- Function: the pivot on a small nylon crank gear, on which the connecting rod of a wing drive runs.
- Datum: the gear's front face; distances run aft along the pin.
- Hole in the gear: 1.20 mm, from a boss at −0.6 mm through to the rear face at 1.2 mm, widening to 1.8 mm over the last 0.3 mm.
- Rod: acetal, 1.1 mm thick, 1.55 mm bore, 2.6 mm eye. It needs about 0.1 mm free on each side.
- Behind the gear another wheel passes with only 0.3 mm to spare. In front there is no limit.
- Load: 6 N across the pin, reversing up to 18 times a second.
- It must never work out of the nylon, and need not be removable.
- 20 a year.

Two things decide this pin: a reversing load that tries to walk it out of soft nylon, and almost no room behind the gear for a nut or clip.

So its tip is peened into the gear's countersink, flush with the rear face, spreading to 1.8 mm. That calls for a soft steel, C10C. The seat is knurled to 1.21 mm for a 1.20 mm hole, so the pin also grips along its length.

A shoulder of 1.5 mm diameter and 1.3 mm length stops on the boss. It is the rod's journal, and sets the side play at 1.3 − 1.1 = 0.2 mm however hard the pin is driven. The 2.2 mm head keeps the rod on.

Where the shoulder ends, the pin bends under 6 N × 0.65 mm, about 22 MPa, which is little for steel. It is turned from bar in one chucking and blackened.

The program shows the pin as peened; a 1.8 mm tip would not pass the 1.2 mm hole. Turn the seat straight, with a lead-in of 0.15 mm over the last 0.3 mm, and 3.34 mm long from under the head instead of 3.1 mm. The countersink takes 0.20 mm³ of steel and the lead-in lacks 0.08 mm³, which over the seat's 1.15 mm² makes 0.24 mm.

The part in OpenSCAD (millimetres):

```openscad
// Crank pin, drawn as peened. z runs aft from under the head; the gear's front face lies at z = 1.9.

$fn = 96;

CRANK_FACE = 1.2;
ROD_X = -1.8;
ROCKER_X = -0.6;
END_PLAY = 0.1;
LEAD_IN = 0.15;  // chamfer of the pin
MOUTH = 0.3;     // chamfer of the gear's hole
PIN_SEAT = 1.2;
PIN_GRIP = 0.01;
SHOULDER_D = 1.5;
STAKE_D = PIN_SEAT + 2 * MOUTH;  // the tip is peened flush into the gear's countersink

length = CRANK_FACE - ROD_X + END_PLAY;

// The head bears on z = 0.
module headed_pin(d, length, head_d, head_h, shoulder_d = 0, shoulder = 0) {
    rotate_extrude()
        polygon([
            [0, -head_h],
            [head_d / 2 - LEAD_IN, -head_h],
            [head_d / 2, LEAD_IN - head_h],
            [head_d / 2, 0],
            [d / 2, 0],
            [d / 2, length - 2 * LEAD_IN],
            [d / 2 - LEAD_IN, length],
            [0, length]
        ]);
    if (shoulder > 0)
        cylinder(d = shoulder_d, h = shoulder);
}

union() {
    headed_pin(
        d = PIN_SEAT + PIN_GRIP,
        length = length,
        head_d = 2.2,
        head_h = 1.2,
        shoulder_d = SHOULDER_D,
        shoulder = ROCKER_X - ROD_X + END_PLAY
    );
    translate([0, 0, length - MOUTH])
        cylinder(d1 = PIN_SEAT, d2 = STAKE_D, h = MOUTH);
}
```
